An open, single-use trough is needed to offer 50 mL of watery reagent, at 4 to 40 °C, to 8- and 12-channel pipettes. Tips come straight down on its long centreline at 9 mm pitch, the outermost 49.5 mm either side of the middle; they need 2 mm of liquid when 2 mL is left, and may press on the floor with 1.5 N, sometimes harder. It stands on a flat bench within 160 x 95 x 30 mm, weighs 12 g at most, carries volume marks, takes a 4 N pinch on its long sides, survives a 3 degree tilt when full and pours from either end with either hand, while five must nest within 60 mm, come apart by hand and bear 25 kGy of radiation; one million are made a year.

Twelve tips and a shallow remnant settle the inside: a V floor with about 103 mm of straight keel, where 2 mL stands 2.6 mm deep. Shelves widen the trough above, and 50 mL reaches 18.3 mm. Four corner spouts have their lips 4.6 mm higher, enough for the 3 degree tilt. Ribs mark 2, 5, 25 and 50 mL.

Vacuum forming 0.8 mm HIPS sheet gives trough, skirt and foot in one skin of 0.4 mm mean wall, weighing 10 g. HIPS bears the radiation. The keel's underside hangs 0.4 mm off the bench, so the piece can't rock on it and a hard push is caught.

Corner posts and four raised panels a side stiffen the skirt against the pinch. Its 6 degree draft lets shells nest. Lugs 6.5 mm high, with 3.2 and 0.8 mm treads, stop them before they wedge, provided every second one is turned end for end. Five then stand 51 mm tall.

The part in build123d (millimetres):

```python
"""Reservoir. One skin of even wall, open underneath."""

from functools import cache
from math import radians, sin, tan
from build123d import *

WALL = 0.4  # drawn even at the mean that the sheet gives; formed, it thins to 0.25 in places
FLANGE_L, FLANGE_W, FLANGE_R = 145, 84, 9
MARGIN, SLAB = 10, 15  # sheet that is trimmed off round the flange, and the form's base
HEIGHT, DRAFT = 25, 6
RIM_R, FOOT_R = 1.5, 1.2
SKIRT_L, SKIRT_W, POST_R = 125, 60, 3.5
RECESS_DEPTH, SIDE_RECESS, END_RECESS, RECESS_R = 1.8, 96, 28, 3
FLANK = 60  # lean of the edges of recesses and panels, flat enough to nest
PANELS, PANEL_PITCH, PANEL_W, PANEL_DROP, PANEL_RISE = 4, 22.5, 17, 6, 1.2
PANEL_CORNER_R, PANEL_R = 6, 2  # wide corners ease the stress where a groove ends
LUG_REACH, LUG_H, LUG_DRAFT = 10, 6.5, 3
TREAD_WIDE, TREAD_NARROW = 3.2, 0.8
LUG_CORNER_R, LUG_END_R, LUG_R, LUG_ROOT_R = 5, 2, 1.2, 0.6
MOUTH_L, MOUTH_W = 112, 47
SHELF_ROOT, SHELF_EDGE = (22.5, 20), (16.5, 15)  # half width and height; the rated fill leaves the shelf's root dry
FLOOR_EDGE, KEEL = (13.5, 6.5), (0, 0.5)  # the keel hangs just clear of the bench, which stops a hard push
SECTION_R, END_R = 3, 2
VOLUME_ML = 50
MARKS_ML = (2, 5, 25, VOLUME_ML)  # graduations
MARK_L, MARK_W, MARK_RISE, MARK_FALL = 45, 3, 0.6, 6
MARK_R, MARK_ROOT_R = 1.2, 0.8
SPOUT_DROP, SPOUT_RISE, SPOUT_FLARE = 1.2, 16, 35
SPOUT_R, THROAT_R, LIP_R = 2.5, 2, 1.6


def pad(length, width, depth, lean):
    """A block with its face at z = 0, which widens downward."""
    with BuildPart() as block:
        Box(length, width, depth, align=(Align.CENTER, Align.CENTER, Align.MAX))
        draft(block.faces().filter_by(Plane.XY, reverse=True), Plane.XY, lean)
    return block.part


@cache
def trough():
    """The room inside the trough: V floor, steep wall, shelf and upper wall."""
    side = [FLOOR_EDGE, SHELF_EDGE, SHELF_ROOT, (MOUTH_W / 2, HEIGHT)]
    with BuildPart() as room:
        with BuildSketch(Plane.YZ) as profile:
            Polygon(KEEL, *side, *[(-y, z) for y, z in reversed(side)], align=None)
            fillet(profile.vertices().filter_by_position(Axis.Y, 0, HEIGHT - 1), SECTION_R)
        extrude(amount=MOUTH_L / 2, both=True)
        draft(room.faces().filter_by(Axis.X), Plane.XY.offset(HEIGHT), -DRAFT)
        ends = room.faces().sort_by(Axis.X)
        fillet((ends[0].edges() + ends[-1].edges()).filter_by_position(Axis.Z, 0, HEIGHT - 1), END_R)
    return room.part


@cache
def shore(ml):
    """Where the surface of so many millilitres meets the front wall."""
    low, high = 0, HEIGHT
    while high - low > 0.02:
        level = (low + high) / 2
        liquid = trough().split(Plane.XY.offset(level), Keep.BOTTOM)
        low, high = (level, high) if liquid.volume < 1000 * ml else (low, level)
    return Vector(0, liquid.bounding_box().min.Y, level)


def mark(ml):
    """A round-nosed rib with its crest at that level; both its flanks fall toward the keel, so it drains."""
    normal = -trough().faces().sort_by_distance(shore(ml))[0].normal_at(shore(ml))
    crest = shore(ml) + (0, MARK_RISE / normal.Y, 0)
    with BuildPart() as rib:
        with Locations(Pos(crest - MARK_R * normal) * Rot(X=-MARK_FALL) * Pos(Y=-MARK_W / 2)):
            add(pad(MARK_L, MARK_W, MARK_W, 2 * MARK_FALL))
        offset(amount=MARK_R)
    return rib.part


def spout():
    """A round-bottomed V channel that rises along the diagonal, through the origin."""
    apex = SPOUT_R - SPOUT_R / sin(radians(SPOUT_FLARE))
    half = HEIGHT / 2 * tan(radians(SPOUT_FLARE))
    with BuildPart() as channel:
        with BuildSketch(Plane(Rot(Z=45) * Rot(Y=-SPOUT_RISE) * Plane.YZ.location)) as profile:
            Polygon((0, apex), (half, apex + HEIGHT / 2), (-half, apex + HEIGHT / 2), align=None)
            fillet(profile.vertices().sort_by(Axis.Y)[0], SPOUT_R)
        extrude(amount=HEIGHT, both=True)
    return channel.part


def panel():
    """A raised rectangle with round edges."""
    with BuildPart() as rib:
        add(pad(PANEL_W, HEIGHT, RECESS_DEPTH, FLANK))
        fillet(rib.edges().group_by(Axis.Z)[1], PANEL_CORNER_R)
        fillet(rib.faces().sort_by(Axis.Z)[-1].edges(), PANEL_R)
    return rib.part


def lug(end_tread, side_tread):
    """A low step that wraps round the back right post."""
    post = Vector(SKIRT_L / 2, SKIRT_W / 2, LUG_H) + Vector(1, 1) * (HEIGHT - LUG_H) * tan(radians(DRAFT))
    with BuildPart() as step:
        with Locations(post + Vector(end_tread - LUG_REACH, side_tread - LUG_REACH) / 2):
            add(pad(LUG_REACH + end_tread, LUG_REACH + side_tread, LUG_H, LUG_DRAFT))
        *others, outer = step.edges().group_by(Axis.Z)[1].sort_by(Axis((0, 0, 0), (1, 1, 0)))
        fillet(outer, LUG_CORNER_R)
        fillet(others, LUG_END_R)
        fillet(step.faces().sort_by(Axis.Z)[-1].edges(), LUG_R)
    return step.part


def make_form():
    """The reservoir's top side as a solid on a slab: one corner is shaped, then mirrored."""
    side = Plane(Pos(0, SKIRT_W / 2, HEIGHT) * Rot(Z=180) * Rot(X=90 - DRAFT))
    end = Plane(Pos(SKIRT_L / 2, 0, HEIGHT) * Rot(Z=90) * Rot(X=90 - DRAFT))
    with BuildPart() as form:
        # Skirt, with its walls set back between the corner posts
        with Locations((0, 0, HEIGHT)):
            add(pad(SKIRT_L, SKIRT_W, HEIGHT, DRAFT))
        fillet(form.edges().group_by(Axis.Z)[1], POST_R)
        for wall, width in ((side, SIDE_RECESS), (end, END_RECESS)):
            with Locations(wall.offset(-RECESS_DEPTH)):
                add(pad(width, 3 * HEIGHT, RECESS_DEPTH, FLANK), rotation=(180, 0, 0), mode=Mode.SUBTRACT)
            fillet(form.edges(Select.LAST).filter_by_position(Axis.Z, 1, HEIGHT - 1), RECESS_R)
        # Flange
        with BuildSketch(Plane.XY.offset(WALL)):
            Rectangle(FLANGE_L + 2 * MARGIN, FLANGE_W + 2 * MARGIN)
        extrude(amount=-SLAB)
        # Rib panels stiffen the long walls against a pinch
        with Locations(side * Pos(0, -PANEL_DROP - HEIGHT / 2, PANEL_RISE - RECESS_DEPTH)):
            with GridLocations(PANEL_PITCH, 0, PANELS, 1):
                add(panel())
        fillet(form.edges(Select.NEW).filter_by_position(Axis.Z, 1, HEIGHT), PANEL_R)
        flange = form.faces().filter_by(Plane.XY).sort_by(Axis.Z)[1]
        fillet(flange.inner_wires().edges(), FOOT_R)
        # Trough, spout and rim
        add(trough(), mode=Mode.SUBTRACT)
        with Locations((SKIRT_L / 2, SKIRT_W / 2, HEIGHT - SPOUT_DROP)):
            add(spout(), mode=Mode.SUBTRACT)
        cut = form.edges(Select.NEW).filter_by_position(Axis.Z, 0, HEIGHT - 0.01)
        throat = cut.filter_by_position(Axis.X, 0, MOUTH_L / 2)
        fillet(throat, THROAT_R)
        fillet(cut - throat, LIP_R)
        fillet(form.faces().sort_by(Axis.Z)[-1].edges(), RIM_R)
        split(bisect_by=Plane.ZX)
        mirror(about=Plane.ZX)
        # Lugs: the wide tread lies on the end wall at the back, and on the long wall at the front
        add([lug(TREAD_WIDE, TREAD_NARROW), lug(TREAD_NARROW, TREAD_WIDE).mirror(Plane.ZX)])
        fillet(form.edges(Select.NEW), LUG_ROOT_R)
        split(bisect_by=Plane.YZ)
        mirror(about=Plane.YZ)
        # Graduations
        add([mark(ml) for ml in MARKS_ML])
        fillet(form.edges(Select.NEW), MARK_ROOT_R)
    return form.part


with BuildPart() as reservoir:
    add(make_form())
    offset(amount=-WALL, openings=reservoir.faces().sort_by(Axis.Z)[0])
    # Trim line
    with BuildSketch(Plane.XY.offset(-WALL)):
        RectangleRounded(FLANGE_L, FLANGE_W, FLANGE_R)
    extrude(amount=2 * HEIGHT, mode=Mode.INTERSECT)

result = reservoir.part
```
